- Upper seat of a suspension spring on a pallet truck's drive unit, and the stop that ends the drive's upward travel.
- 1,000 a year.
- Datum: the spring's upper end.
- Spring: 64 mm outside, 48 mm inside, about 1 kN. It must stay centred.
- A pillar runs up the middle: 30 mm in diameter to 15 mm below the datum, then an M20 thread. Nuts 30 mm across flats press down on the cap from above.
- Below, inside the spring, a sliding sleeve ends 30 mm under the datum. It is 45 mm outside, with a 34 mm bore that holds a 30 mm bush, and its edges are chamfered 0.5 mm. It rises with the drive unit. It must be stopped after 3 mm.
- When the truck is loaded the sleeve rests on the stop with about 1.6 kN, on top of the spring's force.

Three jobs sit on one axis here, so one turned part does them all. The forces are low, and zinc-plated S235 is enough.

A flange, 64 mm across and 6 mm thick, covers the spring's end. From it a 45 mm skirt hangs down inside the coils with 1.5 mm to spare all round, which keeps the spring upright. The skirt is 27 mm long, so its end waits exactly 3 mm above the sleeve. It meets the sleeve on a ring of about 490 mm², which is little more than 3 MPa at 1.6 kN.

The bore is 31 mm in the skirt, clear of the pillar. It narrows to 21 mm for the top 14 mm, which forms a thick web under the nut. The narrow part starts 7 mm above the pillar's step, so the nuts alone set the cap's height. They must not be used to add preload: each millimetre that the cap goes down comes off the sleeve's 3 mm of travel. For more preload, lay a flat steel ring, 64 mm outside and 46 mm inside, between the spring and the flange.

CAD program (CadQuery, mm):

```python
"""Spring cap."""

import cadquery as cq

CARRIER_Z = 310
CARRIER_T = 15
CARRIER_TOP = CARRIER_Z + CARRIER_T
PILLAR_D = 30
SLEEVE_D = 45
SLEEVE_Z = 280
SLEEVE_L = 125
BOUNCE = 3
SPRING_D = 64
SPRING_L = 110
CAP_T = 6

stop, bore = SLEEVE_Z + SLEEVE_L + BOUNCE - CARRIER_TOP - SPRING_L, PILLAR_D / 2 + 0.5

# the skirt guides the spring and is the upper stop
result = (
    cq.Workplane("XZ")
    .polyline([
        (bore, stop),
        (SLEEVE_D / 2 - 1, stop),
        (SLEEVE_D / 2, stop + 1),
        (SLEEVE_D / 2, 0),
        (SPRING_D / 2, 0),
        (SPRING_D / 2, CAP_T),
        (10.5, CAP_T),
        (10.5, -8),
        (bore, -8),
    ])
    .close()
    .revolve(360, (0, 0, 0), (0, 1, 0))
)
```
